Please design the lower end plate of a torch lifter, through which a 25 mm ram slides. Take the ram's axis and the plate's outer face as datums; the inner face is 8 mm in.

Two 8 mm guide shafts end here, 27 mm either side of the axis, their end faces 6 mm from the outer face and threaded M4. A plain bush for the ram, 29 mm outside with a 32 mm flange 1.5 mm thick on the inner side, must end flush with both faces. The base lies 25.5 mm behind the axis and has screw holes at -28, 0 and 28 mm, 4 mm from the outer face. A bent sheet cover fits round the other three sides: 78.4 mm wide inside, its top 25.7 mm from the axis, with side screws 7 mm in front of the axis and 4 mm from the outer face. The slide can stall against the inner face with 330 N. We build 1,000 a year.

Ram and shafts must stay parallel, so the bush's bore and both shaft seats are cut in one set-up. That makes this a milled 6061-T6 plate, anodised, 8 mm thick.

Each shaft sits in a seat 2 mm deep. An M4 screw comes from outside, its head sunk 4 mm, and clamps the 2 mm left between. At 330 N each screw carries about 165 N, which shears that metal at 165 / (π x 7 x 2) = 4 MPa.

The bush presses into a 29 mm bore, and its flange drops into a 33 mm recess 1.5 mm deep, so the slide meets a flat face. Three M3 threads in the foot take the base and one in each side takes the cover.

The upper 15 mm of each side falls back by 0.3 mm and the top corners are rounded to 1.5 mm, which clears the cover's bends and their coat.

The model, in build123d:

```python
"""Ram plate."""

from math import radians, tan
from build123d import *

PITCH = {2: 0.4, 3: 0.5, 4: 0.7, 5: 0.8, 6: 1, 8: 1, 12: 1}  # M8 and M12 are fine threads
CORE = {2: 1.6, 3: 2.5, 4: 3.3, 5: 4.2, 6: 5, 8: 7, 12: 11}
CLEAR = {3: 3.4, 4: 4.5, 5: 5.5}
COUNTERBORE = {3: (6, 3.5), 4: (8, 4), 5: (9, 6)}  # diameter, depth
LEAD_IN, EDGE = 0.5, 0.3
WIDTH = 80
HEIGHT = 60
PLATE = 8
AXIS_Z = 33.5
COVER_T = 0.8
COVER_PLAY, COVER_PLAY_L = 0.3, 15  # the end plates fall back from the cover's bends and their coat
INNER_W = WIDTH - 2 * COVER_T
PLATE_FOOT, PLATE_TOP, PLATE_CORNER = PLATE - AXIS_Z, HEIGHT - COVER_T - COVER_PLAY - AXIS_Z, 1.5  # from the ram's axis
COVER_HIGH_Z = 40.5
COVER_TAP = 6
FOOT_SCREW_Y, FOOT_TAP = (-28, 0, 28), 6.5  # three screws under each end plate
SHAFT_Y = 27
SHAFT_D = 8
SHAFT_SEAT = 2
SHAFTS = [(-SHAFT_Y, 0), (SHAFT_Y, 0)]
BUSH_D = 29
BUSH_FLANGE_T = 1.5
BUSH_RECESS_D = 33


def section(points):
    """Half section of a round piece, from (radius, z) corners."""
    with BuildSketch(Plane.XZ) as half:
        with BuildLine():
            Polyline(*points, close=True)
        make_face()
    return half.sketch


def hole_form(points):
    with BuildPart() as form:
        revolve(section(points), Axis.Z)
    return form.part


def point_of(d):
    """Length of a 140 degree drill point."""
    return d / 2 * tan(radians(20))


def core_depth(size, depth):
    return depth + 2 * PITCH[size]


def tapped(size, depth):
    """A blind tapped hole, down from z = 0."""
    r, core, end = size / 2, CORE[size] / 2, core_depth(size, depth)
    return hole_form([(0, 0), (r, 0), (r, -depth), (core, -depth), (core, -end), (0, -end - point_of(CORE[size]))])


def seat(d, depth, lead=LEAD_IN):
    """A flat-bottomed bore with a lead-in, down from z = 0."""
    return hole_form([(0, 0), (d / 2 + lead, 0), (d / 2, -lead), (d / 2, -depth), (0, -depth)])


def facing(origin, normal):
    return Plane(origin=origin, z_dir=normal).location


def end_plate_outline():
    with BuildSketch() as outline:
        side = [(INNER_W / 2, PLATE_FOOT), (INNER_W / 2, PLATE_TOP - COVER_PLAY_L), (INNER_W / 2 - COVER_PLAY, PLATE_TOP)]
        with BuildLine():
            Polyline(*side, *[(-a, b) for a, b in reversed(side)], close=True)
        make_face()
        fillet(outline.vertices().group_by(Axis.Y)[-1], PLATE_CORNER)
    return outline.sketch


def end_plate():
    """What both end plates share. The outer face is z = 0, and the ram's axis is z."""
    with BuildPart() as plate:
        extrude(end_plate_outline(), PLATE)
        with Locations([facing((a, b, 0), (0, 0, -1)) for a, b in SHAFTS]):
            CounterBoreHole(CLEAR[4] / 2, COUNTERBORE[4][0] / 2, COUNTERBORE[4][1], PLATE)
        with Locations([(a, b, PLATE) for a, b in SHAFTS]):
            add(seat(SHAFT_D, SHAFT_SEAT, EDGE), mode=Mode.SUBTRACT)
        with Locations([facing((a, PLATE_FOOT, PLATE / 2), (0, -1, 0)) for a in FOOT_SCREW_Y]):
            add(tapped(3, FOOT_TAP), mode=Mode.SUBTRACT)
        with Locations([facing((way * INNER_W / 2, COVER_HIGH_Z - AXIS_Z, PLATE / 2), (way, 0, 0)) for way in (-1, 1)]):
            add(tapped(3, COVER_TAP), mode=Mode.SUBTRACT)
    return plate.part


with BuildPart() as plate:
    add(end_plate())
    Hole(BUSH_D / 2)
    with Locations((0, 0, PLATE)):
        add(seat(BUSH_RECESS_D, BUSH_FLANGE_T, EDGE), mode=Mode.SUBTRACT)
    with Locations((0, 0, PLATE - BUSH_FLANGE_T)):
        add(seat(BUSH_D, PLATE), mode=Mode.SUBTRACT)

result = plate.part
```
